Inside a body-worn frame, an aluminium tube slides in a nylon-lined sleeve to set the hip width, and its sawn inner end needs finishing off. The tube is a crowned oval, 34 x 14 mm outside and 30.4 x 10.4 mm inside; the sleeve's bore is 34.3 x 14.3 mm. Measured from the tube's end face, a 6 mm nut stands 3 mm further on when the tube is pushed fully in, and the part must meet it there as the stop. The nut reaches in from the tube's flat side only, and ends 5 mm past the outside of that flat. The part also has to lead the tube into the sleeve and keep the edge off the cables. These carry plugs of 10.2 x 5.2 and 7.9 x 4.8 mm, which pass through one after the other at assembly. Pushes are by hand only. We need 60,000 a year.

The end must guide, protect and stop, all at hand forces, so one PA6 moulding does it. Its head is 3 mm thick, which fills the distance to the nut. At the tube's end it measures 33.7 x 13.7 mm, just inside the tube's outline, and it tapers by 12° so that it finds the sleeve.

A sleeve 8 mm long goes into the tube. It is 30.1 x 10.1 mm at the shoulder, which leaves 0.15 mm a side for adhesive, and slightly smaller at its tip for easy entry.

The window is as large as the walls allow: 27.6 x 7.6 mm at the head, widening a little inward. The larger plug passes with over 2 mm to spare in height. The sleeve's walls are 0.95 to 1.2 mm, and the window's draft lets the core draw out.

The model, in CadQuery:

```python
"""Slide plug. Leads the arm's end into the liners, keeps its edge off the wires, and stops it on the rivet nut. The harness passes its window with the plugs on."""

from math import asin, cos, pi, radians, sin, tan
import cadquery as cq

OVAL_T, OVAL_W, OVAL_CROWN, OVAL_R = 14, 34, 60, 4.5
ARM_WALL = 1.8
PLUG_T, PLUG_L = 3, 8
SLIDE_PLAY = 0.15


def oval(grow=0, z=0):
    """The tube's section, flat toward the wearer and crowned outside."""
    r, half = OVAL_R + grow, OVAL_W / 2 - OVAL_R
    lean = asin(half / (OVAL_CROWN - OVAL_R))
    inner, outer = OVAL_R - OVAL_T / 2, OVAL_T / 2 - OVAL_CROWN + (OVAL_CROWN - OVAL_R) * cos(lean)
    at = lambda x, side, angle: (x + r * cos(angle), side * (half + r * sin(angle)))
    return (
        cq.Workplane("XY", origin=(0, 0, z))
        .moveTo(*at(outer, -1, pi / 2))
        .threePointArc(at(outer, -1, 1), at(outer, -1, lean))
        .threePointArc((OVAL_T / 2 + grow, 0), at(outer, 1, lean))
        .threePointArc(at(outer, 1, 1), at(outer, 1, pi / 2))
        .lineTo(*at(inner, 1, pi / 2))
        .threePointArc(at(inner, 1, 2), at(inner, 1, pi))
        .lineTo(*at(inner, -1, pi))
        .threePointArc(at(inner, -1, 2), at(inner, -1, pi / 2))
        .close()
        .val()
    )


def loft(*wires):
    return cq.Workplane(obj=cq.Solid.makeLoft(list(wires)))


plug = loft(oval(-SLIDE_PLAY - PLUG_T * tan(radians(12)), -PLUG_T), oval(-SLIDE_PLAY))
plug = plug.union(loft(oval(-ARM_WALL - SLIDE_PLAY), oval(-ARM_WALL - 0.3, PLUG_L)))
plug = plug.cut(loft(oval(-ARM_WALL - 1.4, -PLUG_T), oval(-ARM_WALL - 1.25, PLUG_L)))

result = plug
```
